A gas-and-oil cylinder helps a robot's shoulder lift. Its closed end swings on a pin in the robot's column, and this part links cylinder and pin. Measure from the pin's axis and from the bearing's middle plane.

- Bearing: spherical roller type, outside 90, 28 wide.
- Cylinder tube: S355, outside 95.25, bore 70, axis square to the pin. Its end stands 60 mm from the pin's axis and has a 4 mm chamfer.
- Column: a flat face 55 mm to one side. A spacer of 58 mm diameter comes from there to the bearing, with a collar of 68 mm from 16 to 20 mm off the middle plane. It should not drop out when the cylinder is off the robot.
- Other side: a cap reaches into this part's bore as far as the bearing's outer ring and holds the bearing. Its flange seats 50 mm from the middle plane, with four M6 screws on a 106 mm circle.
- Pull along the tube: 47 to 65 kN in each cycle. No oil pressure at this end.
- Quantity: 300 a year.

Nearly everything here is round about the pin, so I turn it from S355, which also welds well to the tube. The disc is 160 across and 100 wide, which leaves 5 mm to the column.

A flat milled 60 mm from the axis takes the tube's end. It is 106 x 100 mm, so the 95.25 tube stands fully on it, and the tube's chamfer becomes the weld groove. At 65 kN a 4 mm weld round 91 mm carries 57 MPa.

The bearing bore opens toward the cap and ends in a shoulder 5 mm high. Beside the bore, 35 mm of steel is left. Counting only the bearing's 28 mm of width, that gives 65 kN / (2 x 35 x 28) = 33 MPa. Toward the tube only 15 mm is left, and the weld there can pull the bore out of round. So I leave 1 mm of stock in the bore and finish it to the model's 90 mm after welding.

Behind the shoulder the bore narrows again to 62 mm. The spacer passes, but its 68 mm collar doesn't, so it stays in place.

The model, in CadQuery:

```python
"""Rear eye."""

import cadquery as cq

TAIL_BEARING = (90, 28)
BARREL_Z = (60, 580)
REAR_EYE_D = 160
REAR_EYE_W = 100
CAP_PCD = 106

PITCH = {3: 0.5, 4: 0.7, 5: 0.8, 6: 1, 8: 1.25, 10: 1.5, 12: 1.75, 16: 2, 20: 2.5, 24: 3}


def tapped(m, thread):
    """The cutter for a blind tapped hole, its mouth at the origin and its tip down -z."""
    pitch = PITCH[m]
    d = round(m - pitch + 0.01, 1)
    depth = thread + 2 * pitch
    return (
        cq.Workplane("XZ")
        .polyline([(0, 1), (m / 2, 1), (m / 2, -thread), (d / 2, -thread), (d / 2, -depth), (0, -depth - 0.3 * d)])
        .close()
        .revolve(360, (0, 0, 0), (0, 1, 0))
        .val()
    )


CAP_FACE = cq.Plane(origin=(0, REAR_EYE_W / 2, 0), xDir=(1, 0, 0), normal=(0, 1, 0))
SPACER_R = 29
COLLAR_Y = -TAIL_BEARING[1] / 2 - 8
REAR_EYE_PROFILE = [
    (SPACER_R + 2, -REAR_EYE_W / 2),
    (REAR_EYE_D / 2 - 2, -REAR_EYE_W / 2),
    (REAR_EYE_D / 2, 2 - REAR_EYE_W / 2),
    (REAR_EYE_D / 2, REAR_EYE_W / 2 - 2),
    (REAR_EYE_D / 2 - 2, REAR_EYE_W / 2),
    (TAIL_BEARING[0] / 2 + 1, REAR_EYE_W / 2),
    (TAIL_BEARING[0] / 2, REAR_EYE_W / 2 - 1),
    (TAIL_BEARING[0] / 2, -TAIL_BEARING[1] / 2),
    (TAIL_BEARING[0] / 2 - 5, -TAIL_BEARING[1] / 2),
    (TAIL_BEARING[0] / 2 - 5, COLLAR_Y),
    (SPACER_R + 2, COLLAR_Y),
]

eye = cq.Workplane("XY").polyline(REAR_EYE_PROFILE).close().revolve(360, (0, 0, 0), (0, 1, 0))

# flat where the barrel sits
eye = eye.cut(
    cq.Workplane("XY", origin=(0, 0, BARREL_Z[0])).box(
        2 * REAR_EYE_D, 2 * REAR_EYE_W, REAR_EYE_D, centered=(True, True, False)
    )
)

# M6 holes for the cap
drill = tapped(6, 14)
drills = cq.Workplane(CAP_FACE).polarArray(CAP_PCD / 2, 45, 360, 4).eachpoint(lambda loc: drill.moved(loc), True)
eye = eye.cut(drills)

result = eye
```
